Please design the piece that joins a humanoid's shoulder drive to the two cheeks holding its arm. The arm loads it with 23 N·m at rest, and the next drive puts up to 54 N·m into one cheek, about an axis square to that cheek.

Zero is the drive hub's output face; positive is toward the arm.
- Hub: 48 mm register entering 1 mm. Six M4 threads and a 4 mm dowel on a 40 mm circle at 45° steps; the eighth place, opposite the dowel, is free.
- Cheeks: inner faces 69 mm apart, pads 40 mm long. Each has two M4 screws 13 mm apart and two 5 mm dowels 30 mm apart, in one row at +4 mm.
- A fixed ring, 80 mm across, starts at -1.5 mm. It has an arc slot at 31.2 mm radius, with its floor at -4.5 mm, for a 4 mm stop pin that we carry. The pin and the hub's dowel lie on one line from the centre, midway between the cheeks.
- The ring's eight M2.5 screws, on a 73 mm circle, must stay reachable.
- Cables pass through the centre.
- The arm's shell begins at +20 mm.

The cheeks' dowels set the thickness. Lying in the edge, a 5 mm dowel in a 10 mm disc keeps 2.5 mm of metal on each side. The 54 N·m on dowels 30 mm apart is 1.8 kN each, or 51 MPa on a hole 5 mm wide and 7 mm deep. That suits 6061-T6.

The disc is turned to 80 mm, the size of the ring behind it, and two flats are milled 69 mm apart. On that circle each flat is about 40.5 mm long, which just takes the cheek's pad.

A shallow recess centres the disc on the hub. The six screw heads are sunk, and a 12 mm hole lets the cables through. The stop pin is pressed into a blind hole from behind and stands out 3 mm. That puts it 2.5 mm into the slot, 0.5 mm clear of its floor.

Four 4.5 mm holes lead to the ring's screws. The disc hides some of them, but turning the arm brings each under a hole.

CAD program (CadQuery, mm):

```python
"""Fork disc. The hub's output face lies at z = -5, and the arm toward -z."""

import math
import cadquery as cq

POINT = 0.3  # a drill's point, in diameters
PRESS, SLIP = 0.02, 0.02  # a dowel's holes are so much under and over its size

OUTPUT_FACE = -5
OUTPUT_BORE = 50
OUTPUT_CIRCLE = 20
RING_CIRCLE = 36.5
PILOT_DEEP = 1
STOP_PIN = 4
STOP_LONG = 10
SWING_STOP_R = 31.2
SWING_STOP_Z = -1
NOSE = OUTPUT_BORE / 2 - 1

DISC_R = 40
DISC_T = 10
DISC_FLAT = 34.5
CHEEK_SCREWS = (-6.5, 6.5)
CHEEK_DOWELS = (-15, 15)
PAD_DOWEL = 5
PAD_DOWEL_IN = 7
DISC_BACK = OUTPUT_FACE + PILOT_DEEP
DISC_FACE = DISC_BACK - DISC_T


def circle_of(r, count, first=0):
    angles = [math.radians(first + k * 360 / count) for k in range(count)]
    return [(r * math.cos(a), r * math.sin(a)) for a in angles]


def blind_bit(d, depth, core, run_out):
    """The room that one blind hole takes, from its mouth along +z."""
    end = depth + run_out
    return (
        cq.Workplane("XZ")
        .polyline([
            (0, 0), (d / 2, 0), (d / 2, depth), (core, depth),
            (core, end), (0, end + 2 * core * POINT),
        ])
        .close()
        .revolve(360, (0, 0, 0), (0, 1, 0))
        .val()
    )


def blind_holes(plane, spots, bit):
    return cq.Workplane(plane).pushPoints(spots).eachpoint(lambda loc: bit.moved(loc), True)


# the disc, with its chamfers and the pilot's recess
bore_r = 6
pilot_r = NOSE + 0.02
disc = (
    cq.Workplane("XZ")
    .polyline([
        (bore_r, DISC_FACE + 1), (bore_r + 1, DISC_FACE),
        (DISC_R - 0.5, DISC_FACE), (DISC_R, DISC_FACE + 0.5),
        (DISC_R, DISC_BACK - 0.5), (DISC_R - 0.5, DISC_BACK),
        (pilot_r + 0.3, DISC_BACK), (pilot_r, DISC_BACK - 0.3),
        (pilot_r, OUTPUT_FACE),
        (bore_r + 0.3, OUTPUT_FACE), (bore_r, OUTPUT_FACE - 0.3),
    ])
    .close()
    .revolve(360, (0, 0, 0), (0, 1, 0))
    .intersect(cq.Workplane("XY").box(2 * DISC_FLAT, 100, 40))
)

# Six screws and a dowel; the eighth place stays free.
spots = circle_of(OUTPUT_CIRCLE, 8, 90)
front = cq.Plane(origin=(0, 0, DISC_FACE), xDir=(-1, 0, 0), normal=(0, 0, -1))
disc = (
    disc.copyWorkplane(cq.Workplane(front))
    .pushPoints(spots[1:4] + spots[5:])
    .cskHole(4.5, 9, 90)
    .pushPoints(spots[:1])
    .hole(4 + SLIP)
    .pushPoints(circle_of(RING_CIRCLE, 4, 45))  # to the fixed ring's screws
    .hole(4.5)
)

# the swing stop's pin
stop_d = STOP_PIN - PRESS
stop_bit = blind_bit(stop_d, DISC_BACK - SWING_STOP_Z + STOP_LONG, stop_d / 2 - 0.05, 1)
back = cq.Plane(origin=(0, 0, DISC_BACK), xDir=(-1, 0, 0), normal=(0, 0, -1))
disc = disc.cut(blind_holes(back, [(0, SWING_STOP_R)], stop_bit))

# dowels and M4 threads in both flats
dowel_d = PAD_DOWEL - PRESS
dowel_bit = blind_bit(dowel_d, PAD_DOWEL_IN, dowel_d / 2 - 0.05, 1)
screw_bit = blind_bit(4, 8.5, 2 - 0.7 / 2, 2 * 0.7)
for s in (1, -1):
    flat = cq.Plane(
        origin=(s * DISC_FLAT, 0, DISC_BACK - DISC_T / 2), xDir=(0, 1, 0), normal=(-s, 0, 0)
    )
    disc = disc.cut(blind_holes(flat, [(y, 0) for y in CHEEK_DOWELS], dowel_bit))
    disc = disc.cut(blind_holes(flat, [(y, 0) for y in CHEEK_SCREWS], screw_bit))

result = disc
```
